Requirements for the travelling nut of a robotic thumb, which turns a screw's pull into the thumb's bending. Measured from the point where the screw axis crosses the links' axis:
- Screw: stainless, 6-32 UNC, turning at up to 630 rpm.
- Two steel links, one at each side, 1.5 mm thick with 6.0 mm holes. They swing on the nut and pull with 590 N together at rest, 290 N while moving.
- Nut and links share a channel 8.3 mm wide.
- The links lean up to 5°, which pulls the nut to the back with 50 N, and pushes it less hard to the front while the thumb opens. The screw must not feel it. In front the channel opens into a T-slot 10.7 mm wide, from 4.45 to 5.75 mm off the axis.
- At the end of its 9 mm travel the nut must land on a wall 5.55 mm ahead.
- Grease at assembly only. One per thumb, 1,000 a year.

The nut slides on a steel screw, on steel links and in its guide, all with one greasing. Phosphor bronze suits all three, and I mill the nut in one piece.

The links turn on two round trunnions, 5.96 mm across, at the sides of a 5 mm wide body. Over both ends they measure 8.1 mm, so the channel keeps the links from slipping off and no clips are needed. The pressure is 590 / (2 × 1.5 × 5.96) = 33 MPa at rest and half that while moving.

The side force goes into a flat shoe in front, 10.5 mm wide, 1.2 mm thick and 7 mm long. It runs in the T-slot with 0.05 mm at each face, which holds it forward and back. Its edges press with only a few MPa.

The thread runs through the full 9 mm, about eleven turns. The body reaches 3.5 mm behind the links' axis and 5.5 mm ahead of it, where its end face is the stop.

The part in FreeCAD (millimetres):

```python
"""Thumb nut. A crosshead: its shoe takes the links' side pull off the screw"""

import FreeCAD as App
import Part
from FreeCAD import Vector

SLIP = 0.04
SCREW_D = 3.5
BRACKET_GAP = 8.3
TRUNNION_D = 6
NUT_W, NUT_HALF, NUT_TOP, TRUNNION_SPAN = 5, 3.5, 5.5, BRACKET_GAP - 0.2
SHOE_W = 10.5
SHOE_Y = (-5.7, -4.5)


def slab(x, y, z):
    return Part.makeBox(x[1] - x[0], y[1] - y[0], z[1] - z[0], Vector(x[0], y[0], z[0]))


def wide(width):
    return -width / 2, width / 2


body = slab(wide(NUT_W), (SHOE_Y[1], NUT_HALF), (-NUT_HALF, NUT_TOP))
shoe = slab(wide(SHOE_W), SHOE_Y, wide(2 * NUT_HALF))
trunnion = Part.makeCylinder(
    (TRUNNION_D - SLIP) / 2, TRUNNION_SPAN, Vector(-TRUNNION_SPAN / 2, 0, 0), Vector(1, 0, 0)
)
hole = Part.makeCylinder(SCREW_D / 2, NUT_HALF + NUT_TOP + 2, Vector(0, 0, -NUT_HALF - 1))

nut = body.multiFuse([shoe, trunnion]).removeSplitter().cut(hole)

result = nut
Part.show(result)
```
